Inside each end of a four-row ball carriage, two rows of 5.5 mm balls make a half-turn on each side. This part is the inner wall of both turns of one side. The datum is the vertical turning axis, which lies on a flat steel face, midway between the rows.

The balls turn on a radius of 5, in planes 4 above and 4 below the datum, through a passage 5.9 across. The part sits in a half-round plastic pocket of radius 3.3 that reaches 7.96 up and 6.95 down, and the steel face closes it. Grease arrives against the steel at the top of the pocket and must reach both rows equally.

The part has to stay put while the open end cap is handled, and the fitter, who lays the balls in first, mustn't be able to seat it upside down. Balls pass at up to 1.5 m/s, at up to 80 °C. Make 200,000 a year.

It is a half-cylinder of radius 3.3 with two ring grooves of radius 2.95 that complete the 5.9 passage. I mould it in PA6-GF30, parted at the flat back, so the parting line meets the ball paths only at their ends.

The height is 14.99 in a pocket of 14.91. Being 0.04 tight at each end, the guide holds itself while the cap is carried to the steel. It reaches 8 up but only 6.99 down, following the pocket. Upside down, its grooves would sit 1 mm off and strike the balls, so it won't seat.

Grease runs down a channel in the back, 1.4 wide and 0.9 deep, to midway between the rows. It leaves there by four like outlets, two to each row, so neither row is favoured. The steel face closes the channel, which needs no drilling.

The part in CadQuery (millimetres):

```python
"""Turn guide. The inner halves of two turns. Its flat back, X = 0, lies on the body; its taller end goes up, and it fits no other way."""

import cadquery as cq

ROW_PITCH = 8
RETURN_D, TURN_R = 5.9, 5
GUIDE_R, GUIDE_TOP, GUIDE_GRIP = 3.3, 8, 0.04  # tight at both ends, so that it stays in while the end piece is fitted
GUIDE_FOOT = (ROW_PITCH + RETURN_D) / 2 + GUIDE_GRIP
OIL_W, OIL_DEEP, OUTLET_W = 1.4, 0.9, 1


def guide_ducts():
    """Grease runs down the guide's back to midway between the rows, and from there by four like ways into both turns."""
    ducts = (
        cq.Sketch()
        .push([(0, GUIDE_TOP / 2)])
        .rect(OIL_W, GUIDE_TOP)
        .reset()
        .rect(2 * GUIDE_R, OIL_W)
        .push([(GUIDE_R, 0), (-GUIDE_R, 0)])
        .rect(2 * OUTLET_W, ROW_PITCH)
        .reset()
        .clean()
    )
    return cq.Workplane("YZ").placeSketch(ducts).extrude(OIL_DEEP)


profile = (
    cq.Sketch()
    .push([(GUIDE_R / 2, (GUIDE_TOP - GUIDE_FOOT) / 2)])
    .rect(GUIDE_R, GUIDE_FOOT + GUIDE_TOP)
    .reset()
    .push([(TURN_R, ROW_PITCH / 2), (TURN_R, -ROW_PITCH / 2)])
    .circle(RETURN_D / 2, mode="s")
    .reset()
)

guide = (
    cq.Workplane("YZ")
    .placeSketch(profile)
    .revolve(180, (0, 0, 0), (0, -1, 0))
    .cut(guide_ducts())
)

result = guide
```
